Between a robot arm's cast foot and the riser on its column lies one more part. It locates the foot and closes it from below against dust and splashes.

- Origin on the arm's axis. The foot's sole is 230 mm square, flat, with a Ø188 opening in the middle.
- The riser is 244 mm square and 36 thick, with a Ø210 bore.
- Four M16 x 120 screws at (±92, ±92) pass through 34 mm of foot, this part and the riser, into a 20 mm steel plate whose whole thread should be used.
- Foot and riser have Ø10.1 dowel holes at (102, −60) and (−102, 60), 14 deep in the foot.
- A brake stop tips the foot with about 2,700 Nm and twists it with 1,300 Nm.
- No lead passes here. IP54.
- 300 a year; keep it light.

The screws settle the thickness. Of 120 mm, 34 lie in the foot and 36 in the riser; with 28 mm here, 22 mm remain, which fills the 20 mm thread below.

The piece is milled from 6061-T6 plate, 244 mm square like the riser. Only the rim carries load, so the middle is pocketed from below to Ø188 and 24 deep. That takes out 1.8 kg and leaves a 4 mm roof, which closes the foot.

An O-ring groove in the top face, 4 wide and 2.3 deep on a mean diameter of 203, surrounds the foot's opening. It lies inside both dowels and screws, so their holes need no seals.

The two dowel holes are reamed to 10 mm right through. One pin then stands out at both faces and places foot and riser together. The pins are not symmetrical about the square's sides, which leaves only a half turn to get wrong.

CAD program (CadQuery, mm):

```python
"""Mounting plate."""

import cadquery as cq

MOUNT = 244
MOUNT_T = 28
MOUNT_BOLT = 92
MOUNT_DOWELS = [(102, -60), (-102, 60)]
CLEARANCE = 17.5  # M16
DOWEL = 10

CORNER_BOLTS = [(x, y) for x in (-MOUNT_BOLT, MOUNT_BOLT) for y in (-MOUNT_BOLT, MOUNT_BOLT)]
MOUNT_BORE = 188
MOUNT_ROOF, FOOT_SEAL, FOOT_GROOVE = 4, (200, 3), (4, 2.3)  # the plate and an O-ring close the foot from below

middle, (wide, deep) = sum(FOOT_SEAL), FOOT_GROOVE

result = (
    cq.Workplane("XY")
    .box(MOUNT, MOUNT, MOUNT_T, centered=(True, True, False))
    .edges("|Z")
    .fillet(5)
    .faces("<Z")
    .workplane()
    .hole(MOUNT_BORE, MOUNT_T - MOUNT_ROOF)
    .faces(">Z")
    .workplane()
    .circle((middle + wide) / 2)
    .circle((middle - wide) / 2)
    .cutBlind(-deep)
    .faces(">Z")
    .workplane()
    .pushPoints(CORNER_BOLTS)
    .hole(CLEARANCE)
    .faces(">Z")
    .workplane()
    .pushPoints(MOUNT_DOWELS)
    .hole(DOWEL)
)
```
